- Keeps hair and floor dust out of a side brush's plain bearing, and the gearbox's grease in.
- Above it: the end face of the fixed bearing neck, 11.2 mm outside with a 7.0 mm bore. This is the datum.
- Below it: the flat top of the turning brush hub, 10 mm across, 1.0 mm from the datum. The shaft's end play lets it sink to 1.2 mm.
- Through it: the brush shaft, 6.85 mm round for the first half millimetre and then a 4.8 mm square.
- Around it: a collar with an 11.3 mm bore.
- 133 rpm. The drive has only 0.03 N m, so drag must stay small.
- Put in by hand before the hub is screwed on, and renewed with the brush if need be.
- 100,000 a year.

A lip seal would not fit in a 1 mm gap, and its drag would count against 0.03 N m. A felt ring fills the gap softly, holds some grease, and stops hair at the bearing's mouth.

It is cut 1.5 mm thick. It pushes the hub down through the shaft's 0.2 mm of end play, and so runs squeezed to 1.2 mm. That fifth of squeeze keeps it touching both faces until 0.3 mm has worn away.

The outside is 10 mm, the same as the hub's face, so all of the felt is backed and none rubs on the 11.3 mm collar. The 7 mm bore slips over the shaft with little play, which centres the ring without gripping.

Felt comes as sheet, so a steel-rule die cuts both circles in one stroke. There is nothing to glue, since hub and neck hold it.

The model, in build123d:

```python
"""Felt washer, drawn unsqueezed. z = 0 is its lower face, on the hub; the datum, the neck's end face, is 1.0 to 1.2 above that."""

import math
from build123d import *

DRAFT = 0.6  # degrees, on ribs, bosses and bores


def lean(height, draft=DRAFT):
    return height * math.tan(math.radians(draft))


def outline(*points, plane=Plane.XY):
    """A closed polygon; a third number rounds that corner."""
    anticlockwise = sum(a[0] * b[1] - a[1] * b[0] for a, b in zip(points, points[1:] + points[:1])) > 0
    with BuildSketch(plane) as sketch:
        Polygon(*[p[:2] for p in (points if anticlockwise else points[::-1])], align=None)
        for x, y, r in (p for p in points if len(p) == 3):
            fillet(sketch.vertices().sort_by_distance((x, y, 0))[0], r)
    return sketch.sketch


def turned(*points, mode=Mode.ADD):
    """Revolves a section of (radius, z) about z."""
    return revolve(outline(*points, plane=Plane.XZ), Axis.Z, mode=mode)


def boss(d, z0, z1, spots=((0, 0),), draft=DRAFT, mode=Mode.ADD):
    """Round bosses, d across at z0."""
    shape = turned((0, z0), (d / 2, z0), (d / 2 - lean(abs(z1 - z0), draft), z1), (0, z1), mode=Mode.PRIVATE)
    with Locations(*spots):
        add(shape, mode=mode)


def hole(d, z0, z1, spots=((0, 0),), draft=0, lead=0):
    """Holes, d across at their mouth z0, with a lead-in chamfer there."""
    way = math.copysign(1, z1 - z0)
    mouth = [(d / 2 + lead, z0), (d / 2, z0 + way * lead)] if lead else [(d / 2, z0)]
    shape = turned((0, z0), *mouth, (d / 2 - lean(abs(z1 - z0), draft), z1), (0, z1), mode=Mode.PRIVATE)
    with Locations(*spots):
        add(shape, mode=Mode.SUBTRACT)


with BuildPart() as washer:
    boss(10, 0, 1.5, draft=0)  # squeezed to 1.2 between hub and neck
    hole(7, 0, 1.5)

result = washer.part
```
